A network module is drawn from its cage by a swinging handle; this is the handle's frame. A plastic grip, 9.6 mm wide, gets moulded over its lower bar and must not turn or slide on it.

In mm, with x rearward from the back of the module's head, y from mid-plane and z from the head's underside: it pivots on the y axis at x −15, z 12.95, in two sheet-metal knuckles of 1.0 bore that end at y ±5.0. Between y ±3.25 the way must stay free for the plug's clip. The plug itself is 11.68 wide and passes between the sides. The next module's port is 14.25 away. The bar lies at z 1.7. The jack's face is at x −13.5. The pull is 12.5 N, straight out along the frame. We make 300,000 modules a year, one frame each.

The plug passes inside and the next port lies outside, which leaves about 1.3 mm for each leg and its play. Stainless spring wire of 0.9 mm, bent on a CNC bender, gives 12.0 mm between the legs and 13.8 over them.

The ends turn inward to y ±3.4. They sit 1.6 mm deep in the knuckles and stay clear of the clip's way. Each carries 6.25 N, 2.25 mm from the leg to the middle of its bearing: 14 N·mm / 0.0716 mm³ = 196 MPa, far below what spring wire stands.

The lower bar jogs 0.4 mm forward at its middle. Once plastic has set round it, the grip can neither turn nor slide. Both legs have a shallow kink of 0.8 mm toward the face. Every bend has the same 1.4 mm radius, so the bender needs one tool.

CAD program (FreeCAD, mm):

```python
"""Bail."""

import math

import FreeCAD as App
import Part
from FreeCAD import Vector

HEAD_H = 13.7
WIRE, WIRE_R, BAIL_X, LEG_Y, BAR_Z, KINK = 0.9, 1.4, -15, 6.45, 1.7, 0.8
KINK_Z, STUB_Y, JOG, JOG_Y = (10.3, 7.1, 4), 3.4, -0.4, 2.6  # the jog in the cross bar keys the grip
SHIELD_T = 0.25
CURL_R = 0.5
BAIL_Z = HEAD_H - SHIELD_T - CURL_R


def bail_line():
    leg = [(BAIL_X, STUB_Y, BAIL_Z), (BAIL_X, LEG_Y, BAIL_Z), (BAIL_X, LEG_Y, KINK_Z[0]), (BAIL_X + KINK, LEG_Y, KINK_Z[1]),
           (BAIL_X, LEG_Y, KINK_Z[2]), (BAIL_X, LEG_Y, BAR_Z), (BAIL_X, JOG_Y, BAR_Z)]
    return leg + [(BAIL_X + JOG, 0, BAR_Z)] + [(x, -y, z) for x, y, z in reversed(leg)]


def rounded_wire(points, radius):
    """Polyline through the points, with an arc of the given radius at each corner."""
    edges = []
    start = points[0]
    for before, corner, after in zip(points, points[1:], points[2:]):
        u = (before - corner).normalize()
        v = (after - corner).normalize()
        half = u.getAngle(v) / 2
        setback = radius / math.tan(half)
        arc_start = corner + u * setback
        arc_mid = corner + (u + v).normalize() * (radius / math.sin(half) - radius)
        arc_end = corner + v * setback
        edges.append(Part.LineSegment(start, arc_start).toShape())
        edges.append(Part.Arc(arc_start, arc_mid, arc_end).toShape())
        start = arc_end
    edges.append(Part.LineSegment(start, points[-1]).toShape())
    return Part.Wire(edges)


path = rounded_wire([Vector(*p) for p in bail_line()], WIRE_R)
profile = Part.Wire(Part.Circle(Vector(BAIL_X, STUB_Y, BAIL_Z), Vector(0, 1, 0), WIRE / 2).toShape())
bail = path.makePipeShell([profile], True, False)

result = bail
Part.show(result)
```
